Inside the welded hull of a tracked carrier, a low cross wall must carry the rear edge of an electronics tray and let two battery cables through to the switchgear behind it. It stands on the front edge of a steel shelf, between side walls 388 mm apart; from the shelf's top and the wall's front face, the tray's underside is 48 mm up, its rear edge 18 mm back, and its two M5 screws are 12 mm back and 56 mm to each side of the middle. The cables are 9.5 mm thick and pass 28.5 mm above the shelf, 53 mm left and 108 mm right of the middle; the loaded tray weighs about 1 kg, the room is dry, and 60 walls are needed a year.

Two jobs, a wall and a seat for the tray, fit in one angle of 3 mm S235, laser-cut and folded once. It is welded to the shelf and to both sides.

The upright is 48 mm high, so the flange's top meets the tray's underside. The flange runs 20 mm to the rear, 2 mm past the tray's edge. At 12 mm from the front face there is room for a square M5 weld nut underneath: it is 9 mm wide and starts at 7.5 mm, while the bend ends at 6 mm. With welded nuts the tray can be screwed down from above, where a spanner wouldn't reach below.

The cables get 14 mm holes for rubber grommets of 10 mm bore, so the 9.5 mm cables don't rub on a cut edge. The 3 mm sheet suits the groove of a common push-in grommet. The tray's 1 kg doesn't decide the thickness.

CAD program (CadQuery, mm):

```python
"""Partition."""

import cadquery as cq

SIDES = (1, -1)  # left, right
SHEET = 3
WALL = 4
HULL_X = 198
FLOOR_Z = 80
IN_X = HULL_X - WALL
BAY_Y = 378
ROOF_Z = 250
PARTITION_Z = 302
BATTERY = (353, 175, 190)
MAT = 3
BATTERY_Z = FLOOR_Z + WALL + MAT
BATTERY_TOP = BATTERY_Z + BATTERY[2]
TRAY_Y = (150, 396)
TAIL_FLOOR = ROOF_Z + WALL
FLANGE_SCREWS = [(s * 56, 390) for s in SIDES]
SWITCHGEAR_Y = 438
MINUS_AT = (53, SWITCHGEAR_Y)
FEEDS_X, FEED_Z = (MINUS_AT[0], -108), BATTERY_TOP + 5.5
CLEAR = {3: 3.4, 4: 4.5, 5: 5.5, 6: 6.6, 8: 9, 10: 11, 12: 13.5}

high = PARTITION_Z - TAIL_FLOOR
flange = TRAY_Y[1] + 2 - BAY_Y
bend = 2 * SHEET  # outer radius

wall = (
    cq.Workplane("YZ")
    .moveTo(flange, high)
    .lineTo(bend, high)
    .tangentArcPoint((0, high - bend), relative=False)
    .lineTo(0, 0)
    .lineTo(SHEET, 0)
    .lineTo(SHEET, high - bend)
    .tangentArcPoint((bend, high - SHEET), relative=False)
    .lineTo(flange, high - SHEET)
    .close()
    .extrude(IN_X, both=True)
)

feed_holes = (
    cq.Workplane("XZ", origin=(0, 0, -TAIL_FLOOR))
    .pushPoints([(x, FEED_Z) for x in FEEDS_X])
    .circle(14 / 2)
    .extrude(-SHEET)
)
screw_holes = (
    cq.Workplane("XY", origin=(0, 0, high))
    .pushPoints([(x, y - BAY_Y) for x, y in FLANGE_SCREWS])
    .circle(CLEAR[5] / 2)
    .extrude(-SHEET)
)

result = wall.cut(feed_holes).cut(screw_holes)
```
